Two of the drone's four rotors turn anticlockwise seen from above; this is their propeller.

It sits on the motor's flat top, z 0, on a 1.5 mm shaft, with two M2 threads in the motor 5 mm apart. The screws are 8 mm long and the threads 3 mm deep. The disc is 76.2 mm, in a duct of about 78.3 mm bore at that height. A finger guard lies at z +16.5, and the blades must stay at least 10 mm below it.

Hover is about 23,000 rpm with 1.9 N of thrust and 0.023 N·m, both estimates. Top speed is 31,000 rpm. Dust and the odd bit of grit go through. We use 4,000 a year, plus spares.

At 31,000 rpm a blade of about 0.3 g with its centre near 22 mm pulls with 0.0003 × 3,246² × 0.022 = 70 N. Over roughly 4.7 mm² at the hub that is about 15 MPa, which glass-filled nylon carries easily. It is also stiff enough to keep the tips off the duct, about 1.1 mm away.

Seven blades share the thrust on a small disc. Pitch falls from 39° near the hub to 15° at the tip, as the blade's speed rises. Sections are aerofoils, 1.2 mm thick near the hub and 1 mm at the tip, measured square to the chord, with a trailing edge of 0.4 to 0.5 mm so that the mould fills.

The hub is 11.9 mm across and 5.5 high, which leaves the screws 2.5 mm of thread. The blades end below z +6, over 10 mm from the guard. Each piece is balanced after moulding.

CAD program (FreeCAD, mm):

```python
"""Propeller CCW."""

import math
import FreeCAD as App
import Part
from FreeCAD import Vector

DRAFT = 0.6
PROP_R = 38.1
HUB_D, HUB_H, HUB_PCD, SHAFT_D, BLADES = 12, 5.5, 5, 1.5, 7
BLADE = [(4.5, 1.5, 46, 1.7, 0), (9, 2.4, 39, 1.5, 0), (15, 3.6, 31, 1.3, 0.3), (22, 4.4, 24, 1.2, 0.6), (29, 4.5, 19, 1.1, 0.5), (34.5, 4.2, 16, 1, 0.2), (PROP_R - 0.2, 3.5, 15, 1, 0)]  # radius, half width, pitch, thickness along the shaft, sweep
BLADE_Z, CAMBER, TAIL = 2.7, 0.1, 0.5  # TAIL: the trailing edge's thickness, also along the shaft


def polar(r, angle, z=0.0):
    return Vector(r * math.cos(math.radians(angle)), r * math.sin(math.radians(angle)), z)


def lean(height, angle=DRAFT):
    return height * math.tan(math.radians(angle))


def taper(d, root, tip, draft=DRAFT):
    """A round boss or core pin between two heights: d across at its tip, wider at its root."""
    length = abs(tip - root)
    return Part.makeCone(d / 2 + lean(length, draft), d / 2, length, Vector(0, 0, root), Vector(0, 0, tip - root))


def rod(d, z0, z1):
    return Part.makeCylinder(d / 2, z1 - z0, Vector(0, 0, z0))


def chord(row, s):
    """A point of a blade's mean line; s runs from -1 at the trailing edge to 1 at the leading edge."""
    r, half, pitch, _, sweep = row
    return Vector(r, sweep + s * half, BLADE_Z + lean(s * half, pitch) + CAMBER * half * (0.5 - s * s))


def aerofoil(row):
    """A blade's section: round at the nose, thickest at a third of the chord, and thin at the tail."""
    points = []
    for angle in range(0, 361, 20):
        p = polar(1, angle)
        half = p.y * (1 - 0.55 * p.x) * (row[3] - TAIL / 2) / 2.25 + TAIL / 2 * polar(1, angle / 2).x
        points.append(chord(row, -p.x) + Vector(0, 0, half))
    curve = Part.BSplineCurve()
    curve.interpolate(Points=points, Parameters=[float(i) for i in range(len(points))])
    return Part.Wire([curve.toShape(), Part.LineSegment(points[-1], points[0]).toShape()])


sections = [aerofoil(row) for row in BLADE]
blade = Part.makeLoft(sections, True, False, False, 8)  # solid, not ruled, not closed, degree up to 8
blades = [blade.rotated(Vector(0, 0, 0), Vector(0, 0, 1), i * 360 / BLADES) for i in range(BLADES)]
propeller = taper(HUB_D - 0.1, 0, HUB_H).fuse(blades).removeSplitter()

holes = [rod(SHAFT_D, 0, HUB_H)]  # T-mount: 1.5 shaft, two M2 screws 5 apart
for angle in (0, 180):
    holes.append(rod(2.1, 0, HUB_H).translated(polar(HUB_PCD / 2, angle)))

result = propeller.cut(holes)
Part.show(result)
```
